Two folding propeller blades swing on a drone's hub, and this piece closes the hub from above so that each blade pivot is held at both ends. Taken from the rotor's axis and the hub's top face, the blade pivots are 3 mm posts at x ±8 that end flush with a 6.6 mm core in the middle; 1.4 mm screws with heads 2.7 mm wide and 1.15 mm high go down into the posts, and the blades' eyes, 6.2 mm wide, end 0.1 mm below the face. At 6,200 rpm each blade pulls outward with about 12 N and lifts with 0.4 N well out along its 64 mm length, and 400,000 plates are needed a year.

The plate takes about half of each blade's pull, 6 N. The two pulls oppose each other, so they only stretch it. Across a screw hole about 6.7 mm² of material remains, which gives under 1 MPa. Lift matters more, since it tips the blade's eye up against the plate's end.

So I mould it in ABS as a strip 1.1 mm thick, 5.4 mm wide and 21.4 mm long. Two lengthwise ribs, 1.0 mm wide and 1.2 mm high, stiffen it against that bending.

A round boss at each end surrounds the screw's head in a 3 mm recess, so the head lies just below the top. The underside is flat and rests on posts and core. Tightening the screws therefore clamps the plate to the posts and leaves the blades free to swing.

The part in OpenSCAD (millimetres):

```openscad
// Hub plate. The rotor's axis is x = y = 0; the hub's top face, on which the plate rests, lies at z = 36.9.

$fn = 96;

WALL = 1.0;
SMALL_CLEAR = 1.7;
BLADE_PIVOT = 8;
HUB_HALF = 2.9;
HUB_TOP = 36.9;
PLATE_TOP = 39.2;
SIDES = [-1, 1];

thick = 1.1;
half = HUB_HALF - 0.2;
height = PLATE_TOP - HUB_TOP;
eps = 0.01;

module at_pivots() {
    for (s = SIDES)
        translate([s * BLADE_PIVOT, 0, 0])
            children();
}

module plate() {
    difference() {
        union() {
            linear_extrude(thick)
                hull()
                    at_pivots() circle(half);
            linear_extrude(height) {
                for (s = SIDES)
                    translate([0, s * 1.6])
                        square([2 * BLADE_PIVOT, WALL], center = true);
                at_pivots() circle(half - 0.1);
            }
        }
        at_pivots() {
            translate([0, 0, thick])
                cylinder(r = 1.5, h = height - thick + eps);
            translate([0, 0, -eps])
                cylinder(d = SMALL_CLEAR, h = height + 2 * eps);
        }
    }
}

translate([0, 0, HUB_TOP])
    plate();
```
